Design the soft finger of a gripper that lifts plastic covers by their edges. Air at 120 kPa curls it inward and -80 kPa bends it outward. It should last a million grips and leave no marks.

Datum: the housing's front plane, underside and centreline. The root fills a pocket 27 mm wide and 28 mm deep, from 5 to 23 mm high, with 6.5 mm rear corners; a flat plate closes its front. The mouth below is 22.8 mm wide and 26 mm deep, with 5.5 mm rear corners. Air enters through the back at height 18 mm. A 23 mm square insert with 4 mm corners, 10.7 mm high, is pushed into the root from above, its lower edge at 12 mm, and squeezes the rubber to seal.

A strip of glass cloth, 19 x 0.5 mm, is moulded in at the front plane, from 11 mm above the underside to 38 mm below.

The tip should press with 5 N, and may reach 50 mm below the housing. We mould 1,200 a year.

To curl, one side must lengthen while the other does not. The back has two hollow ribs, 15.5 mm apart, and the front is a flat slab, 3.5 mm thick, that holds the cloth.

It is silicone of about 65 Shore A, moulded in a two-part mould round a ribbed core and stretched off it through the open root. Walls are 1.8 mm at the ribs' faces, where they flex, and 3.8 mm at the crests. The chambers' rims and the neck's floor are rounded at 2.5 mm inside, because they bend at every grip.

The root is a 22 mm square cup. The insert squeezes its 2.5 mm side walls by a fifth and its 3 mm end walls by a sixth, but only at a 2 mm collar and a 9 mm pad at each end. Elsewhere the wall is relieved by 1 mm, so it can still slide in. The root's shoulder rests on the mouth's ledge.

A grooved pad stands 2 mm proud to grip the part. The tip is 45 mm down, and solid.

The model, in FreeCAD:

```python
"""Finger. x runs from front to back, with the housing's front plane at x = 5; z runs up from its underside, and y = 0 is its centreline."""

import math
import FreeCAD as App
import Part
from FreeCAD import Vector

sides = (-1, 1)
module_w = 31
bracket_t = 5
housing_x = 37
housing_h = 25
housing_wall, back_wall, ledge_t, pocket_corner = 2, 4, 5, 6.5
mouth_w, mouth_x, mouth_corner = 22.8, 31, 5.5
port_z = 18
root_wall, root_squeeze, root_port, neck_play = 2.5, 0.5, 4, 0.2  # the insert squeezes the root's flanks by a fifth, its ends by a sixth
cup_z = 12
root_room = 1
collar_h, port_pad_w, root_relief = 2, 9, 1  # only a collar and a pad at each end are squeezed; the rubber fills 80% of its gland
insert_corner = 4
finger_w, finger_depth, finger_l, crest_w = 24, 29, 45, 21
tip_w, tip_round, taper_z, taper_round = 14, 2, -35, 10
slab_t, pad_t, pad_top, pad_bevel, seam_step = 3.5, 2, -5, 0.6, 0.3
rib_top, rib_t, rib_pitch, rib_round, edge_round, valley_x = -5, 9, 15.5, 3, 2.3, 17.5
sweep_x, sweep_round, sweep_slope = 13, 8, 62  # the last rib's underside sweeps down to the flat side
nose_w, nose_x, nose_z, nose_blend, nose_slope, nose_run, nose_l, nose_short = 19, 23, -31, 5, 48, 16, 14, 1
skin, side_skin, crest_side_skin, crest_skin, valley_skin, flat_skin = 1.8, 2.4, 3.4, 3.8, 2.2, 3.4
chamber_round, chamber_blend, neck_bore, neck_corner, root_corner = 2.6, 2.5, 19, 2.5, 1  # the rims of the chambers and of the neck's floor are fully rounded
tread_top, tread_pitch, tread_count, tread_w, tread_l, tread_tip_l = -9.5, 4.2, 7, 2.2, 15, 12
ply_w, ply_t, ply_top, ply_end, ply_corner = 19, 0.5, 11, -38, 4
pocket_x, pocket_w, pocket_z = housing_x - back_wall, module_w - 2 * housing_wall, housing_h - housing_wall
cup_w, root_top = pocket_w - 2 * root_wall, pocket_z - root_room
cup_x = (bracket_t + pocket_x) / 2
slab_x, crest_x, pad_x = bracket_t + slab_t, bracket_t + finger_depth, bracket_t - pad_t
root_floor, rib_foot, neck_w = rib_top + rib_pitch - rib_t, rib_top - rib_pitch - rib_t, mouth_w - 2 * neck_play
X, Y, Z = Vector(1, 0, 0), Vector(0, 1, 0), Vector(0, 0, 1)


def rounded_outline(corners, normal=Z, offset=0):
    """A face through corners (x, y) or (x, y, radius), square to an axis and offset along it."""
    across, up = {"X": (Y, Z), "Y": (X, Z), "Z": (X, Y)}["X" if normal.x else "Y" if normal.y else "Z"]
    points = [normal * offset + across * c[0] + up * c[1] for c in corners]
    count = len(points)
    turns = []
    for i, corner in enumerate(corners):
        tip = points[i]
        radius = corner[2] if len(corner) > 2 else 0
        if not radius:
            turns.append([tip])
            continue
        before = (points[i - 1] - tip).normalize()
        after = (points[(i + 1) % count] - tip).normalize()
        half = before.getAngle(after) / 2
        reach = radius / math.tan(half)
        middle = tip + (before + after).normalize() * (radius / math.sin(half) - radius)
        turns.append([tip + before * reach, middle, tip + after * reach])
    edges = []
    for i, turn in enumerate(turns):
        if len(turn) == 3:
            edges.append(Part.Arc(*turn).toShape())
        edges.append(Part.LineSegment(turn[-1], turns[(i + 1) % count][0]).toShape())
    return Part.Face(Part.Wire(edges))


def tongue(x0, x1, width, radius, near_radius=0):
    """Corners of a strip from x0 to x1, rounded at its x1 end."""
    return [(x0, -width / 2, near_radius), (x1, -width / 2, radius), (x1, width / 2, radius), (x0, width / 2, near_radius)]


def rounded_rectangle(x, y, width, height, radius):
    """Corners of a rounded rectangle centred on (x, y)."""
    return [(x + i * width / 2, y + j * height / 2, radius) for i, j in ((-1, -1), (1, -1), (1, 1), (-1, 1))]


def flank(x):
    """Half the width of the ribbed back, whose flanks lean in toward the crests."""
    foot = finger_w / 2 - seam_step
    return foot + (crest_w / 2 - foot) * (x - slab_x) / (crest_x - slab_x)


def round_rims(part, radius, below):
    """Blends the edges between a shape's flanks and its side outline."""
    across = []
    for f in part.Faces:
        u0, u1, v0, v1 = f.ParameterRange
        if isinstance(f.Surface, (Part.Plane, Part.Cylinder)) and abs(f.normalAt((u0 + u1) / 2, (v0 + v1) / 2).y) < 0.01:
            across.append(f)
    outline = [e for f in across for e in f.Edges]
    rims = [e for e in part.Edges if sum(e.isSame(g) for g in outline) == 1]
    return part.makeFillet(radius, [e for e in rims if e.BoundBox.XMax > 1 and e.BoundBox.ZMin < below - 0.01])


def bellows(wall, valley, crest, widths, crown, blend, end):
    """The two ribs, outside or inside. widths: half the width at the flat side and at the crests; end: the corners that close it below."""
    top, hollow, first, last = root_floor + wall, rib_round + wall, rib_top, rib_top - rib_pitch
    side = [(end[-1][0], cup_z), (valley + 2 * hollow, cup_z), (valley + 2 * hollow, top), (valley, top, hollow),
            (valley, first - wall, hollow), (crest, first - wall, crown), (crest, first - rib_t + wall, crown), (valley, first - rib_t + wall, hollow),
            (valley, last - wall, hollow), (crest, last - wall, crown), (crest, rib_foot + wall, crown), *end]
    lean = (widths[0] - widths[1]) / (crest_x - slab_x)
    half = [(x, widths[0] - lean * (x - slab_x)) for x in (housing_x, 0)]
    back = rounded_outline([*half, *((x, -y) for x, y in half[::-1])], Z, -2 * finger_l).extrude(Z * (4 * finger_l))
    back = back.common(rounded_outline(side, Y, -finger_w).extrude(Y * (2 * finger_w)))
    back = round_rims(back, blend, top)
    above = Part.makeBox(3 * housing_x, 2 * finger_w, finger_l, Vector(-housing_x, -finger_w, ledge_t + wall))
    return back.cut(above)


def finger_nose():
    """The solid wedge at the tip, narrower than the ribs, with an oval face."""
    inside, end = rib_foot + 1, nose_short - finger_l
    foot = (nose_x - nose_run, nose_z - nose_run * math.tan(math.radians(nose_slope)))
    side = [(0, inside + rib_round), (crest_x - rib_round, inside + rib_round), (crest_x - rib_round, inside), (nose_x, nose_z, nose_blend), foot, (0, foot[1])]
    sections = []
    for x in (0, housing_x):
        lean = flank(slab_x) - flank(x)
        half = nose_w / 2 - lean
        centre = Vector(x, 0, end + nose_l)
        oval = Part.Ellipse(centre + Z * (nose_l - lean), centre + Y * half, centre)
        lower = Part.ArcOfEllipse(oval, math.pi / 2, 3 * math.pi / 2).toShape()
        upper = Part.makePolygon([centre - Y * half, centre - Y * half + Z * nose_l, centre + Y * half + Z * nose_l, centre + Y * half])
        sections.append(Part.Wire([lower, *upper.Edges]))
    nose = Part.makeLoft(sections, True, True)
    nose = nose.common(rounded_outline(side, Y, -finger_w).extrude(Y * (2 * finger_w)))
    return round_rims(nose, edge_round, inside)


def finger_air():
    """The room inside the finger: the root's cup, a channel along the flat side, and a chamber in each rib."""
    corner, front = insert_corner - root_squeeze, bracket_t + flat_skin
    widths = (flank(slab_x) - side_skin, flank(crest_x) - crest_side_skin)
    floor = root_floor + skin
    neck = rounded_outline(tongue(front, mouth_x - root_wall, neck_bore, corner, neck_corner), Z, floor).extrude(Z * cup_z)
    neck = neck.makeFillet(chamber_blend, [e for e in neck.Edges if e.BoundBox.ZMax < floor + 0.01])  # the neck's floor flexes at every stroke, as the chambers do
    chambers = bellows(skin, valley_x - valley_skin, crest_x - crest_skin, widths, chamber_round, chamber_blend, [(front, rib_foot + skin, chamber_round)])
    cup = rounded_outline(rounded_rectangle(cup_x, 0, cup_w, cup_w, corner), Z, cup_z).extrude(Z * (root_top - cup_z))
    return neck.fuse(chambers).fuse(cup).removeSplitter()


def finger_outside():
    """The finger's outer shape, before it is hollowed."""
    def slab(top, x, thickness):
        half = [(tip_w / 2, -finger_l, tip_round), (finger_w / 2, taper_z, taper_round), (finger_w / 2, top, 0)]
        return rounded_outline([*half, *((-y, z, r) for y, z, r in half[::-1])], X, x).extrude(X * thickness)

    sweep = [(sweep_x, rib_foot, sweep_round), (0, rib_foot - sweep_x * math.tan(math.radians(sweep_slope)))]
    finger = bellows(0, valley_x, crest_x, (flank(slab_x), flank(crest_x)), rib_round, edge_round, sweep)
    finger = finger.fuse(finger_nose())
    finger = finger.cut(Part.makeBox(housing_x, 2 * finger_w, 4 * finger_l, Vector(slab_x - housing_x, -finger_w, -2 * finger_l)))
    flat = slab(ledge_t, bracket_t, slab_t)  # the flat side
    pad = slab(pad_top, pad_x, pad_t)
    pad = pad.makeChamfer(pad_bevel, [e for e in pad.Edges if e.BoundBox.XMax < pad_x + 0.01])
    finger = finger.fuse(flat).fuse(pad).removeSplitter()

    # tread; the ply lies on its ridges in the mould
    tread = [rounded_outline(rounded_rectangle(0, tread_top - k * tread_pitch, tread_l, tread_w, tread_w / 3), X, pad_x) for k in range(tread_count)]
    z = tread_top - tread_count * tread_pitch + tread_w / 2
    left, low, right = Vector(pad_x, -tread_tip_l / 2, z), Vector(pad_x, 0, z - tread_pitch), Vector(pad_x, tread_tip_l / 2, z)
    tread.append(Part.Face(Part.Wire([Part.Arc(left, low, right).toShape(), Part.LineSegment(right, left).toShape()])))
    finger = finger.cut([groove.extrude(X * pad_t) for groove in tread])

    for s in sides:  # the neck passes the housing's mouth
        corner = Vector(cup_x - housing_x / 2, s * (neck_w + finger_w) / 2 - finger_w / 2, -neck_play)
        finger = finger.cut(Part.makeBox(housing_x, finger_w, housing_h, corner))
    neck = rounded_outline(tongue(bracket_t, mouth_x - neck_play, neck_w, mouth_corner), Z, root_floor).extrude(Z * ledge_t)
    root = tongue(bracket_t, pocket_x, pocket_w, pocket_corner, root_corner)
    finger = finger.fuse(neck).fuse(rounded_outline(root, Z, ledge_t).extrude(Z * (root_top - ledge_t))).removeSplitter()

    # the relief under the collar
    relief_h = root_top - collar_h - cup_z
    core = tongue(bracket_t + root_relief, pocket_x - root_relief, pocket_w - 2 * root_relief, pocket_corner - root_relief, root_corner)
    relief = rounded_outline(root, Z, cup_z).extrude(Z * relief_h)
    relief = relief.cut(rounded_outline(core, Z, cup_z).extrude(Z * relief_h))
    relief = relief.cut(Part.makeBox(2 * housing_x, port_pad_w, relief_h, Vector(-housing_x, -port_pad_w / 2, cup_z)))
    finger = finger.cut(relief)
    return finger.cut(Part.makeCylinder(root_port / 2, housing_x, Vector(cup_x, 0, port_z), X))


def make_finger_ply():
    """A strip of woven glass cloth, moulded into the flat side: it bends but doesn't stretch, so the finger presses half as hard again."""
    outline = rounded_rectangle(0, (ply_top + ply_end) / 2, ply_w, ply_top - ply_end, ply_corner)
    return rounded_outline(outline, X, bracket_t).extrude(X * ply_t)


finger = finger_outside().cut(finger_air()).cut(make_finger_ply())

result = finger.removeSplitter()
Part.show(result)
```
